- Frame of a yielding coupling between a robot and its gripper. z runs from the cover's face toward the gripper.
- Cover at z = 0: four M3 threads on a 70.5 mm circle, at 68, 136, 224 and 292°.
- A 62 mm board inside shines its lamps outward between z = 0 and 5.5, into a clear ring of 77.4 mm bore that ends at z = 6.5.
- A guide, 63.96 mm across, is drawn against a ledge at z = 33.5 by three M3 screws on a 58 mm circle, at 30, 150 and 270°, which reach z = 44.5.
- A moving plate, 46 × 7 mm with a 28 mm neck, rests on a floor at z = 43.5. It shifts by 3 mm.
- Three 4 mm pins on a 52 mm circle, at 0, 120 and 240°, move with it and must stop it there.
- A rubber bellows seals on a 64 mm nose, from z = 39.5.
- Load: 3 N m bending. Yearly need: 300.

Nearly everything here is round and on one axis, so the body is turned from 6061 bar, drilled from both ends and then milled open for the light.

The lamps need a clear view, while the body has to stand on the cover. Four posts, 6.2 mm across, do both: each surrounds one M3 screw, and the 5.5 mm between them stays open. The screws' heads are sunk at the far end, under the bellows.

A 64 mm bore takes the guide up to its ledge. Beyond it, a 53 mm pocket and a 35 mm hole leave the plate 3.5 mm on every side. The three holes for the pins are 10 mm wide, so a pin meets its wall after (10 − 4) / 2 = 3 mm. The pins thus stop the plate before its rim or neck can touch.

Outside, the body narrows from 82.5 to 78.5 mm and ends in the 64 mm nose for the bellows.

CAD program (FreeCAD, mm):

```python
"""Module body. The cover's face, z = 0 in the brief, lies at z = 40.5 here."""

import math
import FreeCAD as App
import Part
from FreeCAD import Vector

CLEAR = {1.6: 1.8, 2: 2.4, 2.5: 2.9, 3: 3.4, 4: 4.5, 5: 5.5, 6: 6.6, 10: 11}
COUNTERBORE = {1.6: 3.4, 2: 4.3, 3: 6, 4: 8, 5: 9, 6: 10.5}  # M2 to M4 as the counterbores of DIN 373 cut them
BREAK = 0.3  # the chamfer on cut edges that a hand meets
MODULE_D = 85
MODULE_BORE = 64
MODULE_PCD = 70.5
LIGHT_Z = 40.5
LIGHT_END = 47
LIGHT_D = 81
LIGHT_BORE = 77
LAMP_ROOF = 46
BODY_POST = 6.2
BODY_ANGLES = (68, 136, 224, 292)
BODY_END = 80
NOSE_D = 64
NOSE_END = 87
FLOOR_Z = 84
LEDGE_Z = 74
GUIDE_PCD = 58
GUIDE_ANGLES = (30, 150, 270)
SEAT_PLATE_D = 46
SEAT_NECK = 28
TARGET_PCD = 52
TARGET_WAY = 10


def spot(r, angle, z=0.0):
    return Vector(r * math.cos(math.radians(angle)), r * math.sin(math.radians(angle)), z)


def circle_of(pcd, count, z):
    """Places on a bolt circle; count is a number or the angles."""
    angles = [360 * k / count for k in range(count)] if isinstance(count, int) else count
    return [spot(pcd / 2, a, z) for a in angles]


def round_body(*corners):
    """A body of revolution about Z through corners (diameter, z), or (diameter, z, chamfer)."""
    points, outline = [Vector(c[0] / 2, 0, c[1]) for c in corners], []
    for k, (corner, p) in enumerate(zip(corners, points)):
        if len(corner) > 2:
            for q in (points[k - 1], points[(k + 1) % len(points)]):
                outline.append(p + (q - p).normalize() * corner[2])
        else:
            outline.append(p)
    profile = Part.Face(Part.makePolygon(outline + [outline[0]]))
    return profile.revolve(Vector(0, 0, 0), Vector(0, 0, 1), 360)


def cylinders(places, d, height):
    return [Part.makeCylinder(d / 2, height, p) for p in places]


def counterbored(places, m, above, depth, sizes=COUNTERBORE):
    """Holes for cap screws whose heads bear at the places."""
    heads = cylinders(places, sizes[m], above)
    shanks = cylinders([p - Vector(0, 0, depth) for p in places], CLEAR[m], depth)
    return [head.fuse(shank) for head, shank in zip(heads, shanks)]


BODY_SCREWS = circle_of(MODULE_PCD, BODY_ANGLES, LIGHT_Z + 34)

body = round_body((MODULE_BORE, LIGHT_Z), (LIGHT_BORE, LIGHT_Z), (LIGHT_BORE, LIGHT_END), (MODULE_D - 2.5, LIGHT_END, BREAK), (MODULE_D - 6.5, BODY_END, BREAK), (NOSE_D, BODY_END), (NOSE_D, NOSE_END, 0.5),
                  (SEAT_NECK + 7, NOSE_END), (SEAT_NECK + 7, FLOOR_Z), (SEAT_PLATE_D + 7, FLOOR_Z), (SEAT_PLATE_D + 7, LEDGE_Z), (MODULE_BORE, LEDGE_Z))

# open all round for the lamps
lamps = Part.makeCylinder(LIGHT_D / 2, LAMP_ROOF - LIGHT_Z, Vector(0, 0, LIGHT_Z))
lamps = lamps.cut(cylinders(circle_of(MODULE_PCD, BODY_ANGLES, LIGHT_Z), BODY_POST, LAMP_ROOF - LIGHT_Z))
body = body.cut(lamps)

body = body.cut(counterbored(BODY_SCREWS, 3, 6, 34))
body = body.cut(cylinders(circle_of(GUIDE_PCD, GUIDE_ANGLES, LEDGE_Z), 3, NOSE_END - LEDGE_Z))
body = body.cut(cylinders(circle_of(TARGET_PCD, 3, LEDGE_Z), TARGET_WAY, NOSE_END - LEDGE_Z))

result = body.removeSplitter()
Part.show(result)
```
